- Pivot on the undriven side of a rover's tilting camera head. A motor on the other side supplies the torque.
- Datum: the inner face of a fixed cheek, with the pin's axis square to it.
- Ball bearing in the cheek: 8 mm bore, 16 mm outside, from 0 to 5 mm. Its inner ring is 10.5 mm across at the face.
- The cheek ends at 8 mm.
- Moving bracket: from 10 to 20 mm, with a reamed 8 mm bore and an M4 set screw at its middle.
- The pin is put in from the inner side and must not work its way out.
- Load: half of a 2 kg head; take 50 N for jolts.
- Outdoors. Two a year.

This pin only carries weight, so it can be plain. 50 N at the bracket's middle, 12.5 mm from the bearing's, bends an 8 mm pin to about 13 MPa. The bores set its diameter, not the load.

I turn it from stainless 303 bar, because it stays outdoors and must still come out after a season. The shank is 7.98 mm, which slides into both bores by hand with hardly any play.

A head 10 mm across and 2 mm thick rests on the bearing's inner ring. It is smaller than that ring, so it cannot rub on the seal or the outer part. The head stops the pin from moving outward, and the bracket's set screw grips the shank against turning and sliding back. The shank is 22 mm long and stands 2 mm out of the bracket. A chamfer on its end helps it into the bores.

The part in CadQuery (millimetres):

```python
"""Idler pin."""

import cadquery as cq

SLIP = 0.04
LEAD = 0.4
GEAR_SHAFT = 8
TILT_HALF = 62
TILT_CHEEK_T = 8
HEAD_BRACKET_X = 64
HEAD_BRACKET_T = 10

length = HEAD_BRACKET_X + HEAD_BRACKET_T + 2 - TILT_HALF + TILT_CHEEK_T
pin = (
    cq.Workplane("XY")
    .circle(10 / 2)
    .extrude(-2)
    .faces("<Z")
    .edges()
    .chamfer(0.3)
    .faces(">Z")
    .workplane(origin=(0, 0, 0))
    .circle((GEAR_SHAFT - SLIP / 2) / 2)
    .extrude(length)
    .faces(">Z")
    .edges()
    .chamfer(LEAD)
)

result = pin
```
